A steel cross tube runs under the cutting field of a laser table, and the beam and its slag would eat into it. Design the cover that takes the damage. It must lift out by hand once the slats are off.

Origin: the middle of the tube's top, at the face of a slat carrier; x runs along the tube. The tube is 100 wide with 16 mm corner radii. The next carrier's face is at x = 616. From x = 0 to 42 the first carrier's feet lie on the tube, 4 mm thick, with screw heads of 13 mm diameter up to z = 12 at x = 24, y = ±22. Slats hang on both sides with their faces at y = ±33 and their lower edges at z = 33. The sheet lies at z = 113.

Slag must slide off, not pile up. 1,200 a year.

Slag runs off a steep roof, so the shield is one strip of 3 mm S235 folded along its ridge, with both sides at 50°. It is laser cut and bent once, and left bare, because it is there to be burnt and replaced.

It simply rests on the tube's two rounded corners, which centre it without a fastener. The eaves' lower edges reach y = ±54, 4 mm past the tube's sides, and hang about 15 mm below its top, so drips fall clear. The ridge rises some 51 mm, between the slats and far below the sheet.

It is 615 mm long, with 0.5 mm of play at each carrier. Over the first 42.5 mm the eaves are cut back to ±34, where the underside is 9 mm up and passes over the 4 mm feet. The screw heads fit beneath the slopes. Slag from these short eaves does not fall clear: it lands on the feet, and must be knocked off them whenever the slats are out.

The part in build123d (millimetres):

```python
"""Ridge shield. Here x = 0 is its own end, 0.5 mm from the carrier's face; y and z are the brief's."""

import math
from build123d import *

X, Y, Z = Vector(1, 0, 0), Vector(0, 1, 0), Vector(0, 0, 1)
SKIN, SKIN_R = 2, 2  # defaults of strip(), not used here: the shield has its own thickness and radius
HEAVY_WALL = 8
CROSS_W = 100
CARRIER_T = 4
CARRIER_FOOT = 46
CARRIER_X = (-620, 0, 620)
SHIELD_T, SHIELD_SLOPE, SHIELD_EAVES, SHIELD_NOTCH, SHIELD_GAP = 3, 50, 54, 34, 0.5


def outline(points, plane=Plane.XY):
    """A closed sketch through points (u, v), or (u, v, r) for a rounded corner."""
    corners = [Vector(*p[:2]) for p in points]
    runs = []
    for k, corner in enumerate(corners):
        r = points[k][2] if len(points[k]) > 2 else 0
        back, ahead = (corners[k - 1] - corner).normalized(), (corners[(k + 1) % len(corners)] - corner).normalized()
        half = math.radians(back.get_angle(ahead)) / 2
        runs.append([corner + back * r / math.tan(half), corner + (back + ahead).normalized() * (r / math.sin(half) - r), corner + ahead * r / math.tan(half)] if r else [corner])
    edges = []
    for run, after in zip(runs, runs[1:] + runs[:1]):
        if len(run) == 3:
            edges.append(Edge.make_three_point_arc(*run))
        if (after[0] - run[-1]).length > 1e-6:
            edges.append(Edge.make_line(run[-1], after[0]))
    return plane * Face(Wire(edges))


def shifted(line, by):
    """An open polyline moved to its left."""
    points = [Vector(*p[:2]) for p in line]
    lefts = [Z.cross(b - a).normalized() for a, b in zip(points, points[1:])]
    mitres = [(a + b) / (1 + a.dot(b)) for a, b in zip(lefts[:1] + lefts, lefts + lefts[-1:])]
    return [tuple(p + m * by)[:2] for p, m in zip(points, mitres)]


def strip(line, t=SKIN, r=SKIN_R):
    """Section of a folded sheet that lies to the left of line; r, or a point's third number, is the inner radius."""
    near, far = [p[:2] for p in line], shifted(line, t)
    for k in range(1, len(line) - 1):
        a, b, c = (Vector(*p[:2]) for p in line[k - 1:k + 2])
        inner, left = line[k][2] if len(line[k]) > 2 else r, (b - a).cross(c - b).Z > 0
        near[k], far[k] = (*near[k], inner + t * left), (*far[k], inner + t * (not left))
    return near + far[::-1]


def prism(axis, start, end, points, mode=Mode.ADD):
    """Extrudes an outline along an axis: points are (y, z) along X, (x, z) along Y and (x, y) along Z."""
    way, plane = {"X": (X, Plane.YZ.offset(start)), "Y": (Y, Plane.XZ.offset(-start)), "Z": (Z, Plane.XY.offset(start))}[axis]
    extrude(outline(points, plane), abs(end - start), way if end > start else -way, mode=mode)


length = CARRIER_X[-1] - CARRIER_T - 2 * SHIELD_GAP

slope, corner = math.radians(SHIELD_SLOPE), 2 * HEAVY_WALL
ridge = (CROSS_W / 2 - corner) * math.tan(slope) + corner / math.cos(slope) - corner
with BuildPart() as roof:
    for start, half in ((0, SHIELD_NOTCH), (CARRIER_FOOT - CARRIER_T + SHIELD_GAP, SHIELD_EAVES)):
        prism("X", start, length, strip([(-half, ridge - half * math.tan(slope)), (0, ridge), (half, ridge - half * math.tan(slope))], SHIELD_T, SHIELD_T))

result = roof.part
```
